- Spans two upright steel rods beside a culture vessel, and has tubes and leads tied to it.
- Rods: 12 mm across, 270 mm between centres, standing on a steel base plate.
- The user slides it up and down and fixes it by hand, with one M5 thumb screw at each rod, from the side away from the vessel. Threaded inserts: M5, 6 mm long, for a 6 mm hole.
- Vessel doors swing on the other side, to within 13.4 mm of the line through the rods' centres, near the rods; between them they come to 12.5 mm from that line. The latch's catch, 11 mm high, stands proud of the left door and swings nearer: to 10.9 mm near the rod, and 10 mm between the rods. The bar may be set at its height.
- Load: 20 N, anywhere along it.
- Room temperature, up to 15 K warmer than when made; alcohol wipes.
- Make 300 a year.

Acetal slides on steel without grease and can be wiped. The bar is milled from solid.

It grows more than the steel base that spaces the rods: about 0.4 mm over 270 mm and 15 K. The eyes are therefore 12.6 mm, which gives 0.6 mm in all before the bar jams.

Around each eye a boss of 28 x 23 mm leaves 6.7 mm in front of the rod, just enough for the 6 mm insert. The boss reaches only 10 mm toward the doors, with 4 mm corners on that side, and the doors pass it by about 3 mm. The catch on the left door sets this reach: with the bar at its height, it would hit a boss that reached 13 mm, as on the other side, by 2.1 mm. It clears this one by 0.6 mm, at the corner nearer the bar's middle; this is the tight spot to check. Behind the rod, 3.7 mm of wall is left.

Between the bosses the bar is 13 mm thick and lies wholly on the side away from the doors. At 38 mm high it bends only 0.05 mm under 20 N, and the long eyes keep it from tilting. Edges are rounded to 2 mm for hands and tubes.

The model, in CadQuery:

```python
"""Crossbar."""

import cadquery as cq

INSERT_HOLE = {3: 4, 5: 6}  # heat-set inserts
POST_X = 135
EYE_HOLE = 12.6
EDGE_R = 2
BAR_H, BAR_T, BAR_BOSS_W, BAR_BOSS_T, BAR_BOSS_R = 38, 13, 28, 23, 7
BAR_BOSS_TO, BAR_DOOR_R = 10, 4  # the bosses' reach and corners toward the doors: the left door's catch clears them by 0.6

posts = [(-POST_X, 0), (POST_X, 0)]

bosses = (
    cq.Workplane("XY", origin=(0, BAR_BOSS_TO - BAR_BOSS_T / 2, 0))
    .pushPoints(posts)
    .rect(BAR_BOSS_W, BAR_BOSS_T)
    .extrude(BAR_H)
)

bar = (
    cq.Workplane("XY", origin=(0, -BAR_T / 2, 0))
    .rect(2 * POST_X, BAR_T)
    .extrude(BAR_H)
    .union(bosses)
)
bar = bar.edges("|Z and >Y").fillet(BAR_DOOR_R)
bar = bar.edges("|Z and <Y").fillet(BAR_BOSS_R)
bar = bar.edges("|Z").filter(lambda e: abs(e.Center().y) < 0.1).fillet(5.5)
bar = bar.faces("<Z or >Z").edges().fillet(EDGE_R)

bar = bar.faces(">Z").workplane(origin=(0, 0, 0)).pushPoints(posts).hole(EYE_HOLE)

# for the thumb screws
screw_holes = (
    cq.Workplane("XZ", origin=(0, 0, BAR_H / 2))
    .pushPoints(posts)
    .circle(INSERT_HOLE[5] / 2)
    .extrude(BAR_BOSS_T)
)

result = bar.cut(screw_holes)
```
